Under the suction fan of a robot vacuum runs an open-topped duct that needs a roof, which also has to carry the fan. Take the fan's axis and the top of the duct's walls as datum. The duct is a half round of 24 mm inner radius about that axis, continued forward by straight sides; its walls are 2 mm thick. At 35.3 mm forward, the bin's foam gasket needs a flush upright backing from the duct's top up to 5.5 mm. The 155 g fan has a 30 mm inlet, its face 4.2 mm up, sealed by a 3 mm foam ring of 34 to 46 mm diameter. Its two ears sit in rubber grommets, 5 mm bore, 12 mm across and 5.1 mm high, over posts 6 mm forward and 38 mm to each side, tops at the datum, for 2.6 mm screws with 9 mm washers. It spins at 30,000 rpm; 200,000 robots a year.

Roof, gasket backing and fan mount lie within a few millimetres of each other, so one ABS moulding does all three, from a plain two-plate mould.

The roof is 2 mm thick and follows the outside of the duct's walls. Its 32 mm hole leaves the fan's 30 mm inlet free, and the foam ring is squeezed from 3 to 2.2 mm between plate and fan. At the front a 1.6 mm upright wall continues the gasket's backing across the full width of the duct.

Two ears reach the posts. A screw driven straight through a grommet would crush it and pass the fan's 500 Hz hum into the body. So each ear has a 5 mm spigot as tall as the grommet, 5.1 mm. The washer lands on the spigot, the screw can be tight, and the rubber stays soft.

CAD program (CadQuery, mm):

```python
"""Duct plate. x forward, z up; the fan's axis stands at x = -90, y = 0, and the duct's walls end at z = 46."""

import math
import cadquery as cq

WALL = 2
THIN = 1.6
DRAFT = 0.6
CLEAR = 2.9
BIN_X = (-52, 25.5)
BAY_Z = 51.5
FAN_X = -90
FAN_Z = 50
DUCT_R = 24
DUCT_Z = 46
FAN_POSTS = [(-84, -38), (-84, 38)]
GROMMET_BORE = 5
GROMMET_D = 12
GROMMET_PANEL = 1.5
GROMMET_FLANGE = 1.8


def hull(a, b):
    """Tangent lines and arcs round circles (x, y, r), b straight above a."""
    (x, ya, ra), (_, yb, rb) = a, b
    s = (ra - rb) / (yb - ya)
    c = math.sqrt(1 - s**2)
    return (
        cq.Workplane("XY", origin=(0, 0, DUCT_Z))
        .moveTo(x + ra * c, ya + ra * s)
        .lineTo(x + rb * c, yb + rb * s)
        .threePointArc((x, yb + rb), (x - rb * c, yb + rb * s))
        .lineTo(x - ra * c, ya + ra * s)
        .threePointArc((x, ya - ra), (x + ra * c, ya + ra * s))
        .close()
    )


GROMMET_Z = (DUCT_Z + WALL, DUCT_Z + WALL + GROMMET_PANEL + 2 * GROMMET_FLANGE)

face, (top, sleeve) = BIN_X[0] - 2.65, GROMMET_Z
r = DUCT_R + WALL

plate = (
    cq.Workplane("XY", origin=(0, 0, DUCT_Z))
    .moveTo(face, -r)
    .lineTo(face, r)
    .lineTo(FAN_X, r)
    .threePointArc((FAN_X - r, 0), (FAN_X, -r))
    .close()
    .extrude(top - DUCT_Z)
)

x, y = FAN_POSTS[1]
ear = hull((x, y * 0.6, 8), (x, y, GROMMET_D / 2)).extrude(top - DUCT_Z)
plate = plate.union(ear).union(ear.mirror("XZ"))

# the screw bears on this, and leaves the grommet soft
posts = (
    cq.Workplane("XY", origin=(0, 0, top))
    .pushPoints(FAN_POSTS)
    .circle(GROMMET_BORE / 2)
    .extrude(sleeve - top, taper=DRAFT)
)
wall = (
    cq.Workplane("XY", origin=(face - THIN / 2, 0, DUCT_Z + 1))
    .rect(THIN, 2 * r)
    .extrude(BAY_Z - DUCT_Z - 1, taper=DRAFT)
)
plate = plate.union(posts).union(wall)

screws = (
    cq.Workplane("XY", origin=(0, 0, DUCT_Z))
    .pushPoints(FAN_POSTS)
    .circle((CLEAR + 0.05) / 2)
    .extrude(sleeve - DUCT_Z, taper=DRAFT)
)
inlet = cq.Workplane("XY", origin=(FAN_X, 0, DUCT_Z)).circle(32 / 2).extrude(FAN_Z - DUCT_Z)

result = plate.cut(screws).cut(inlet)
```
